A moving table runs on a saddle that wraps round a fixed cover in the middle of the deck. Please design that cover. It keeps silicone and dust off the guide below.

Heights are above the deck, widths from the centreline.

- Length to protect: 690 mm, with an upright plate at each end. Each plate has 3.4 mm holes for M3 screws at width ±56, height 26.5. There is no other support.
- Saddle under the cover: its top is at height 21 out to width 56.5, and screw heads on it reach 26.
- From width 56.5 to 61.5 the saddle dips to height 13.
- Beyond 61.5 its ears rise to the table, whose underside is at 35.

Someone may rest a finger on mid-span, say 20 N, while the saddle moves. We build 300 machines a year.

Only the two ends can be held, so the cover must be a beam in its own right and still leave room for the saddle. I extrude it in 6063-T6, saw it to 690 mm and anodise it.

It is a shallow channel, 120 mm wide with its top at height 30. The top is 2.5 mm thick, which leaves 1.5 mm over the saddle's screw heads. Skirts 2.5 mm thick go down to height 17, into the dip of the saddle with 4 mm below them, so drips fall outside. They also supply most of the stiffness: with about 2800 mm⁴, 20 N at mid-span bends it 0.7 mm, and its own weight adds some 0.15 mm. It stays clear, but it isn't a place to lean on.

The corners between top and skirts are thickened. That gives the M3 end screws solid metal, tapped 8 mm deep in a jig. Two bands 24 mm wide and 0.4 mm deep run along the top.

The part in build123d (millimetres):

```python
"""Y cover.

In the finished solid the deck lies at z = 34 and the cover's centreline at x = -4; y runs from the rear end, -66.5, to the front end, 623.5.
Heights written in the code, such as Y_COVER_TOP, count from the bench, with the deck at 130; BED_Z is taken off them.
"""

from math import ceil, radians, tan
from typing import NamedTuple
from build123d import *

RIGHT = (1, 0, 0)
REAR = (0, 1, 0)
FRONT = (0, -1, 0)
BOTH = (-1, 1)
UNDER = (Align.CENTER, Align.CENTER, Align.MAX)
G18, G14 = 9.73, 13.16  # ISO 228 pipe threads G1/8 and G1/4
PITCH = {3: 0.5, 4: 0.7, 5: 0.8, 6: 1, 8: 1.25, G18: 0.907, G14: 1.337}
REAM_LEAD = 0.5
BASE_LENGTH = 690
LEDGE_Z = 66
CROSS_SIZE = 30
RAIL_SEAT = 12
SHOULDER = (2, 2.5)
BELT_PITCH = 3
PULLEY_TEETH = 20
ANCHOR_LENGTH = 50
ANCHOR_BACK = 31
HOME_END, IDLER_GAP = -15, 12  # the saddle's near end at home, and the idler beyond its far end
SWITCH_AHEAD = 19


class Guide(NamedTuple):
    """A profile rail with its blocks."""
    width: float
    height: float
    screw: int
    grip: float
    block_width: float
    block_length: float
    top: float
    pattern: tuple
    thread: float


class Buffer(NamedTuple):
    """An end stop: its block's thickness, seat and counterbore, the lengths of bumper and post, and the bumper's diameter and height."""
    thick: float
    seat: float
    sunk: float
    bumper: int
    post: int
    d: int
    z: float


HG20 = Guide(20, 17.5, 5, 9, 44, 77.5, 30, (32, 36), 6)  # HGH20CA
RAIL_PITCH = 60
LONG_BUFFER = Buffer(13, 15, 6, 15, 25, 15, 47)  # stops the loaded table from 500 mm/s within 6 mm


class Module:
    """Where the pieces of one axis lie along it."""

    def __init__(self, travel, pose, saddle, saddle_top, guide, buffer):
        self.travel, self.saddle, self.saddle_top = travel, saddle, saddle_top
        self.guide, self.buffer = guide, buffer
        self.saddle_y, self.saddle_span = HOME_END + saddle / 2 + pose, (-saddle / 2, saddle / 2)
        self.anchor_y = saddle / 2 - ANCHOR_BACK
        far = HOME_END + saddle + travel
        self.idler_y = (far + IDLER_GAP) // BELT_PITCH * BELT_PITCH
        self.belt_length = 2 * self.idler_y + PULLEY_TEETH * BELT_PITCH
        self.ends_y = (HOME_END - buffer.bumper - buffer.thick / 2, far + buffer.bumper + buffer.post + buffer.thick / 2)
        self.switch_y = HOME_END + saddle - ANCHOR_BACK - ANCHOR_LENGTH / 2 - SWITCH_AHEAD
        self.rail_x, self.rail_y = -guide.block_width / 2 - 0.5, (HOME_END + far) / 2
        self.rail_length, self.rail_edge = saddle + travel + 4, self.rail_x - guide.width / 2
        self.pad = (self.rail_edge - SHOULDER[0], self.rail_edge + guide.width + 1.5)
        self.block_edge, self.block_top = self.rail_x + guide.block_width / 2, RAIL_SEAT + guide.top
        count = ceil(self.rail_length / RAIL_PITCH)
        self.rail_holes = [(k - (count - 1) / 2) * RAIL_PITCH for k in range(count)]


Y_AXIS = Module(travel=400, pose=100, saddle=156, saddle_top=55, guide=HG20, buffer=LONG_BUFFER)
TABLE_Y = 460.5
BED_Z = LEDGE_Z + CROSS_SIZE
BED_MID = -4
Y_COVER_HALF = 60
Y_COVER_TOP = 160
Y_COVER_BAND = (22, 24, 0.4)  # middle, width and depth of the two sunk bands along the cover
Y_CAP_PORTS = {"bed": (45, 138), "cover": (56, 156.5)}
Y_MOTOR_Y = TABLE_Y + Y_AXIS.saddle_y
BED_SPAN = (Y_MOTOR_Y - BASE_LENGTH, Y_MOTOR_Y)


class Holes(NamedTuple):
    """Like holes: where their mouths lie, the way in, and the depth of the full diameter or of the thread."""
    points: list
    along: tuple
    d: float
    depth: float
    through: bool = True
    tap: float = 0
    sink: float = 0
    bore: tuple = None
    reamed: bool = False

    @property
    def drilled(self):
        return self.depth + (0 if self.through else 3 * PITCH[self.tap] if self.tap else REAM_LEAD * self.reamed)

    @property
    def drill_d(self):
        """What the drill makes, ahead of a reamer; over 13, drills come in half millimetres."""
        return self.d if not self.reamed else round(self.d - 0.2, 1) if self.d < 13 else round(self.d) - 0.5

    def seats(self, lift=0):
        """A place at each mouth, lifted out of the hole by so much, with z pointing out."""
        out = -Vector(self.along)
        across = RIGHT if abs(out.X) < 0.5 else REAR
        return [Plane(Vector(point) + out * lift, x_dir=across, z_dir=out).location for point in self.points]

    def exits(self, lift=0):
        """The same at the far end of each hole."""
        return [seat * Rot(180, 0, 0) for seat in self.seats(-self.depth - lift)]


def tapped(size, depth, along, points, through=False):
    return Holes(points, along, round(size - PITCH[size], 1), depth, through, tap=size)


def cap_ports(which):
    x, z = Y_CAP_PORTS[which]
    return {"rear cap": tapped(3, 8, REAR, [(BED_MID + s * x, BED_SPAN[0], z - BED_Z) for s in BOTH]),
            "front cap": tapped(3, 8, FRONT, [(BED_MID + s * x, BED_SPAN[1], z - BED_Z) for s in BOTH])}


Y_COVER_HOLES = cap_ports("cover")


def half_section(*points):
    """A sketch to revolve about z, from (radius, z) points."""
    with BuildSketch(Plane.XZ) as half:
        Polygon(*points, align=None)
    return half.sketch


def hole_form(holes):
    """The room that drill, tap and counterbore leave, with its mouth at the origin."""
    r = holes.drill_d / 2
    with BuildPart() as form:
        Cylinder((holes.tap or holes.d) / 2, holes.depth + 0.01 * holes.through, align=UNDER)
        if not holes.through:
            revolve(half_section((0, 0), (0, -holes.drilled - r * tan(radians(31))), (r, -holes.drilled), (r, 0)), Axis.Z)
        if holes.sink:
            Cone(r, holes.sink / 2, holes.sink / 2 - r, align=UNDER)
        if holes.bore:
            Cylinder(holes.bore[0] / 2, holes.bore[1], align=UNDER)
    return form.part


def drill(*sets):
    """Cuts sets of holes in the piece that is being built."""
    for holes in sets:
        form = hole_form(holes)
        add([seat * form for seat in holes.seats()], mode=Mode.SUBTRACT)


def both_halves(points, x=0, y=0):
    """An outline from its right half, shifted by x and y."""
    return [(x + a, y + b) for a, b in points] + [(x - a, y + b) for a, b in reversed(points)]


def extrude_y(section, span):
    """Extrudes a section in (x, z) between two values of y."""
    extrude(Plane.XZ.offset(-span[0]) * section, span[1] - span[0], dir=REAR)


def y_cover_section():
    outline = [(51, 157.5), (52.5, 153), (57.5, 153), (57.5, 147), (Y_COVER_HALF, 147), (Y_COVER_HALF, Y_COVER_TOP)]
    with BuildSketch() as section:
        Polygon(*both_halves(outline, BED_MID, -BED_Z), align=None)
        fillet(section.vertices().group_by(Axis.Y)[-1], 1.5)
        with Locations([(BED_MID + s * Y_COVER_BAND[0], Y_COVER_TOP - BED_Z) for s in BOTH]):
            Rectangle(Y_COVER_BAND[1], 2 * Y_COVER_BAND[2], mode=Mode.SUBTRACT)
    return section.sketch


with BuildPart() as cover:
    extrude_y(y_cover_section(), BED_SPAN)
    drill(*Y_COVER_HOLES.values())

result = cover.part
```
